Two equipment boxes hang on the front of our crane lifter's upright tube, and I need the piece that carries them, two per box, one above the other. The tube is 101.6 mm wide. Take its centre line as datum: each piece receives two M6 screws, 128 mm left and right, driven from inside the box through its 2 mm back wall.

Screw heads up to 3.7 mm high stand out behind that wall, some of them right in front of the tube. Heads and vents on the wall begin 22 mm above or below the screw line. The narrower box is 305 mm wide.

The heavier box weighs about 20 kg, centred 100 mm ahead of its back wall, on two pieces 156 mm apart. It works outdoors. We need 120 a year, and our tumbler takes 300 mm.

The bracket is a spacer as much as a support. At 6 mm thick it holds the box off the tube, so the 3.7 mm screw heads clear by 2.3 mm, and it gives each M6 screw 6 mm of thread without a nut behind.

It is S355 plate, laser-cut, drilled and tapped, and welded across the tube. The width is 40 mm: its edges lie 20 mm from the screw line and stay clear of heads and vents. The length of 290 mm leaves 17 mm beyond each screw, hides behind the narrower box and still fits the tumbler, which breaks the edges before coating. The corners have a 6 mm radius.

The upper bracket is pulled forward with 196 N × 100 / 156 = 126 N, or 63 N a screw. At the tube's side, 77 mm inboard, that bends a 40 × 6 mm section to 20 MPa, which leaves plenty for knocks.

CAD program (FreeCAD, mm):

```python
"""Box bracket."""

import FreeCAD as App
import Part
from FreeCAD import Vector

M6 = (6, 1)
PLATE_T = 6
BRACKET_L = 290
BRACKET_W = 40
BOX_SCREW_X = 128
Z = Vector(0, 0, 1)


def tapped(at, along, thread, depth):
    """A tapped hole through a wall."""
    return Part.makeCylinder(thread[0] / 2, depth + 2, at - along, along)


BRACKET_BORES = [tapped(Vector(s * BOX_SCREW_X, 0, PLATE_T), -Z, M6, PLATE_T) for s in (-1, 1)]

w = BRACKET_L
h = BRACKET_W
t = PLATE_T
corner = 6
bores = BRACKET_BORES

part = Part.makeBox(w, h, t, Vector(-w / 2, -h / 2, 0))
upright = [e for e in part.Edges if e.BoundBox.ZLength > t / 2]
part = part.makeFillet(corner, upright)
part = part.cut(bores)

result = part
Part.show(result)
```
